Fixed hooks hold a small meter on the upper lip of a DIN rail; this catch holds the lower one. With y up from the rail's middle and z forward from the case's back, the lip ends at y = -17.5 and fills z = 4 to 5. The catch slides 3 mm along y in a T-slot 18.4 mm wide between z = 2.8 and 5, behind which guides leave a 10.4 mm gap from y = -22.5 to -38.5. The case ends at y = -39.3. A spring of 3.2 mm diameter and 13 mm fitted length is to stand on a post 3.4 mm wide, whose top is at y = -32.5, and push up with 7 to 14 N. It must snap on when the meter is pushed home, and let go when a 3.5 mm screwdriver pulls with up to 30 N. We need 200,000 a year.

Acetal slides dry and springs back, so one moulding can be slider, catch and snap. Flanges 18 mm wide and 1.8 mm thick run in the T-slot with 0.2 mm of play.

The nose reaches to y = -15.2. Its ramp lets the lip push it aside; then a wedge, rising 0.9 mm over 1.5 mm, is driven behind the lip and takes up the play. Pulled down 3 mm, the nose lands on the guides, with its tip 0.7 mm clear of the lip.

Two arms, 1.6 mm thick and 13 mm long, end in barbs that catch the case's end. They bend 0.8 mm going in, a strain of 1.5 x 1.6 x 0.8 / 13² = 1.1 %. The spring and its post lie in a groove 4.2 mm wide. Outside the case is a 2 x 4 mm slot for the screwdriver. The bar beyond it is 3 mm deep and 1.2 mm thick, and sees about 18 MPa at 30 N.

The part in CadQuery (millimetres):

```python
"""Rail slider."""

import cadquery as cq

HEIGHT = 79
RIB = 1.2
DRAFT = 0.5
PLAY, LEAD_IN = 0.2, 0.5
RAIL_SEAT = 35.4
RAIL_FLOOR = 5
RAIL_SLOT = 1.2
SLIDER_W = 18
SLIDER_T = 1.8
SLIDER_END = -45.5
NOSE_L, NOSE_REACH, NOSE_LAND, CATCH_L, WEDGE_H = 4.3, 2.5, 0.4, 1, 0.9
SPINE_W = 7.4
GROOVE_W = 4.2
BLADE_SLOT = 2
PULL_BAR = 3
ARM_T, ARM_L, BARB, BARB_L = 1.6, 13, 1, 2.6
NOSE_TIP = NOSE_REACH - RAIL_SEAT / 2
SPRING_Y = NOSE_TIP - NOSE_L
BARB_Y = -39.3


def block(w, h, z_from, z_to):
    """A block that narrows by the draft from z_from to z_to."""
    plane = cq.Plane(origin=(0, 0, z_from), xDir=(1, 0, 0), normal=(0, 0, z_to - z_from))
    return cq.Workplane(plane).rect(w, h).extrude(abs(z_to - z_from), taper=DRAFT)


top, face = RAIL_FLOOR - PLAY, RAIL_FLOOR - RAIL_SLOT
head, heel, side = -RAIL_SEAT / 2 - PLAY, SPRING_Y + PLAY, SLIDER_W / 2
arm = side - ARM_T

# flanges and barbed arms
slider = (
    cq.Workplane("XY", origin=(0, 0, top - SLIDER_T))
    .polyline([
        (0, head), (0, BARB_Y), (arm - RIB, BARB_Y), (arm - RIB, BARB_Y + ARM_L), (arm, BARB_Y + ARM_L),
        (arm, BARB_Y - BARB_L), (side - PLAY, BARB_Y - BARB_L), (side + BARB, BARB_Y - LEAD_IN), (side + BARB, BARB_Y),
        (side, BARB_Y), (side, head),
    ])
    .close()
    .extrude(SLIDER_T)
    .mirror("YZ", union=True)
)

spine = block(SPINE_W, heel - SLIDER_END, top, PLAY).translate((0, (heel + SLIDER_END) / 2, 0))

# nose: the rail's lip rides up its ramp, and the spring then drives its wedge behind the lip
nose = (
    cq.Workplane("YZ")
    .polyline([
        (SPRING_Y, PLAY), (-RAIL_SEAT / 2, PLAY), (NOSE_TIP, face - NOSE_LAND), (NOSE_TIP, face), (NOSE_TIP - CATCH_L, face),
        (-RAIL_SEAT / 2, face + WEDGE_H), (SPRING_Y, face + WEDGE_H),
    ])
    .close()
    .extrude(side, both=True)
)

# groove for the spring and the base's post
groove = block(GROOVE_W, HEIGHT / 2, top, PLAY + RIB).translate((0, SPRING_Y - HEIGHT / 4, 0))

# slot for a 3.5 mm screwdriver
blade_slot = (
    cq.Workplane("XY", origin=(0, SLIDER_END + PULL_BAR + BLADE_SLOT / 2, 0))
    .box(GROOVE_W - PLAY, BLADE_SLOT, RAIL_FLOOR)
)

result = slider.union(spine).union(nose).cut(groove).cut(blade_slot)
```
